Each low-voltage terminal of an oil-filled transformer is a brass stem held in porcelain. This part joins the flat palm at the stem's lower end to a rigid copper bar below, without letting the bar load the porcelain.

- Current 577 A; 12.8 kA in a short circuit
- Palm and bar are 40 wide, each with an M12 hole 20 from its end
- Datum: the palm's front face at its hole. The bar's hole is 105.5 lower, and its front face 22 further forward
- On the neutral the palm's back is used instead; there the bar's front face is 17 forward of it. One design must serve all four terminals
- Palm and bar may be up to 3 out of place in height or from front to back, and move in transport
- Room in front of the palm's front face: 50
- In oil of up to 100 °C
- Four in each transformer, 2,400 a year

I stack 25 copper leaves, 0.2 thick and 40 wide, and press-weld them only at the two ends. The section is 40 x 5 = 200 mm², so 577 A gives 2.9 A/mm². Between the ends the leaves bend singly. That makes them some (5 / 0.2)² = 625 times softer than a solid bar of the same section.

A straight strip would still be stiff along its length. This one bows forward by 34 and comes back to 22 at the bar, so a shift up or down also only bends the leaves. The bow's front stands 39 before the palm, within the 50 allowed.

Both ends are flat over the full 40 x 40 of their joints, with 13.5 holes for M12. The thickness of 5 also lets one piece serve all terminals: on the neutral it lies behind the palm, and 17 + 5 is again 22.

The model, in build123d:

```python
"""LV flexible. From a stem's palm, at the origin, in a bow down to its bar, so that no force of the bars reaches the porcelain.

The origin is the middle of the strip's thickness at the palm's hole, 2.5 before the palm's front face; forward is -y, and up is z.
"""

from build123d import *

CLEAR = {4: 4.5, 6: 6.6, 8: 9, 10: 11, 12: 13.5, 16: 18, 20: 21}
SQUEEZED = 0.75  # the gap that a flat seal fills, as a share of its free thickness; the one here, under the cover, gives only 12%, so the palm hangs 0.26 lower than drawn
THIN_SEAL_T = 2
THIN_GAP = THIN_SEAL_T * SQUEEZED
COVER_Z, COVER_T = 1038, 6
BAR_W = 40
BAR_T = 5
BAR_BEND = 2 * BAR_T
FLEX_Z = 860
FLEX_OFFSET = 22
FLEX_BOW = 34
FLEX_FLAT = 28
FLEX_SLANT = 20
LV_LOWER_H = 36
STEM_CUSHION_T = 1
LV_KEY_DEPTH = 8
LV_COLLAR = -COVER_T - THIN_GAP - LV_LOWER_H + LV_KEY_DEPTH - STEM_CUSHION_T
LV_COLLAR_H = 10
PALM_H = 46
PALM_HOLE_Z = COVER_Z + LV_COLLAR - LV_COLLAR_H - PALM_H + BAR_W / 2


def bent_section(points, thickness, radius, plane):
    """A strip along a middle line, with that inside radius at each bend."""
    with BuildSketch(plane) as sketch:
        with BuildLine():
            FilletPolyline(points, radius=radius + thickness / 2)
        trace(line_width=thickness)
    return sketch.sketch


# Its leaves, press-welded at both ends, are drawn as one body
foot = FLEX_Z - PALM_HOLE_Z
line = [(0, BAR_W / 2), (0, -FLEX_FLAT), (-FLEX_BOW, -FLEX_FLAT - FLEX_SLANT), (-FLEX_BOW, foot + FLEX_FLAT + FLEX_BOW - FLEX_OFFSET),
        (-FLEX_OFFSET, foot + FLEX_FLAT), (-FLEX_OFFSET, foot - BAR_W / 2)]
with BuildPart() as piece:
    extrude(bent_section(line, BAR_T, BAR_BEND - BAR_T / 2, Plane.YZ), BAR_W / 2, both=True)
    with Locations(Plane.XZ), Locations((0, 0), (0, foot)):
        Hole(CLEAR[12] / 2)

result = piece.part
```
